In a toy robot's head, a circuit board carries the lamps of two eyes behind a smoked window. This part makes the light look like two round eyes and hides the board between them.

Positions are across from the centreline, and up from the floor:
- Eyes: 7 mm across, at 6.5 mm either side, 98 up.
- Infrared receiver: needs an opening of 8 × 5 mm at the centre, 89.5 up.
- Four posts of the window, 2.5 mm across, stand on the board at 12 mm either side, 86 and 104 up.
- Board bosses, 4.4 mm across, on the centreline at 80.2 and 109 up.
- Board half width: 13.5 mm.
- Between these posts, the window's back is at least 5 mm from the board.
- Lamp light must not reach the receiver or the other eye sideways along the board.
- Yearly need: 400,000.

Nothing here carries load, and the board is flat, so a piece of self-adhesive foam does the job. A steel-rule die cuts outline and openings in one stroke, and the adhesive replaces any clip.

Foam 3 mm thick walls in each lamp and the receiver, and still stays at least 2 mm off the window. The window's posts therefore bear on the board and not on the foam.

The two eye holes are 7 mm, with 6 mm of foam between them. The outline keeps at least 3 mm of foam round every opening, so the piece neither tears when its backing is peeled nor stretches out of shape. Its corners are cut off at a slant to pass the four posts, by about 0.4 mm at the top and more below. Top and bottom edges stop over 1.5 mm short of the bosses.

The part in CadQuery (millimetres):

```python
"""Eye mask, drawn lying flat: x is across from the centreline, y is up from the floor, and z runs from the board toward the window."""

import cadquery as cq

EYES, EYE_D, RECEIVER_Z, MASK = [(-6.5, 98), (6.5, 98)], 7, 89.5, 3
EYE_MASK = [(8.7, 105), (13, 100.7), (13, 90), (7, 84)]
CORNER_R = 1


def both_sides(half):
    return half + [(-x, y) for x, y in reversed(half)]


eyes = cq.Workplane("XY").pushPoints(EYES).circle(EYE_D / 2).extrude(MASK)
receiver = (
    cq.Workplane("XY")
    .center(0, RECEIVER_Z)
    .rect(8, 5)
    .extrude(MASK)
    .edges("|Z")
    .fillet(CORNER_R)
)

result = (
    cq.Workplane("XY")
    .polyline(both_sides(EYE_MASK))
    .close()
    .extrude(MASK)
    .edges("|Z")
    .fillet(CORNER_R)
    .cut(eyes)
    .cut(receiver)
)
```
